- The slapping hand of a joke robot, at the end of a long thin arm. Visitors must recognise it as a hand at a glance.
- It is glued to a 3 mm beech rod that ends inside it. The mouth of the joint, the datum, is 354 mm from the shoulder's axis.
- The shoulder's servo can give 0.08 N·m while running. The rod weighs 1.8 g. A stroke covers up to 120° in 0.5 s, smoothly eased, and may end with the arm level.
- A blocked hand presses with 0.47 N, 25 mm beyond the datum.
- It touches people, so no sharp points.
- The same piece should serve the left and the right arm.
- Two a year, used indoors.

Mass at this distance is what the servo feels. A solid PLA hand of this shape would weigh about 7.7 g. Holding it level and speeding it up would take about 0.082 N·m, slightly more than the servo can give. Printed with three perimeters and 15 % infill it comes to about 5 g, and the total falls to 0.055 N·m.

The shape is a flat outline 6 mm thick, about 55 mm long and 37 wide, with four fingers and a thumb. Because both faces are the same, turning it over makes a left hand into a right one. It prints flat without supports. The fingertips' corners are rounded at about 2 mm.

The rod's socket is 3.2 mm across and 12 deep, drilled to size, with 0.2 mm for glue. It leaves 1.4 mm of plastic above and below, which is why the hand isn't thinner.

CAD program (build123d, mm):

```python
"""Hand. Flat, so that the one piece serves left and right; the origin is the mouth of its socket."""

from build123d import *

LEAD_IN = 0.4
WRIST_D, WRIST_DEEP = 3.2, 12  # socket that the rod is glued into
HAND_T = 6
HAND_OUTLINE = [  # along the rod, across it, corner radius
    (0, -8.5, 0.5), (8, -8, 2), (18, -15, 25), (37, -25.5, 1.5), (39, -22.5, 1.5), (25.5, -12.2, 0.6),  # thumb
    (35, -14, 30), (46, -16.5, 20), (53.5, -16, 2), (53, -12, 1.5), (34, -9.2, 0.5), (34, -8, 0.5),  # forefinger
    (55.5, -9.3, 2), (55.5, -4.7, 2), (34, -2.8, 0.5), (34, -1.6, 0.5),  # middle finger
    (51, -1.5, 2), (51, 3, 2), (30, 3.2, 0.5), (30, 4.5, 0.5),  # ring finger
    (43, 8.3, 1.7), (42, 12.3, 1.7), (29, 8.5, 30), (10, 6.3, 12), (0, 8.5, 0.5)]  # little finger

with BuildPart() as hand:
    with BuildSketch():
        with BuildLine():
            FilletPolyline([(x, y) for x, y, _ in HAND_OUTLINE], radius=[r for _, _, r in HAND_OUTLINE], close=True)
        make_face()
    extrude(amount=HAND_T / 2, both=True)
    with Locations(Rot(0, -90, 0)):
        CounterSinkHole(WRIST_D / 2, WRIST_D / 2 + LEAD_IN, WRIST_DEEP, 90)

result = hand.part
```
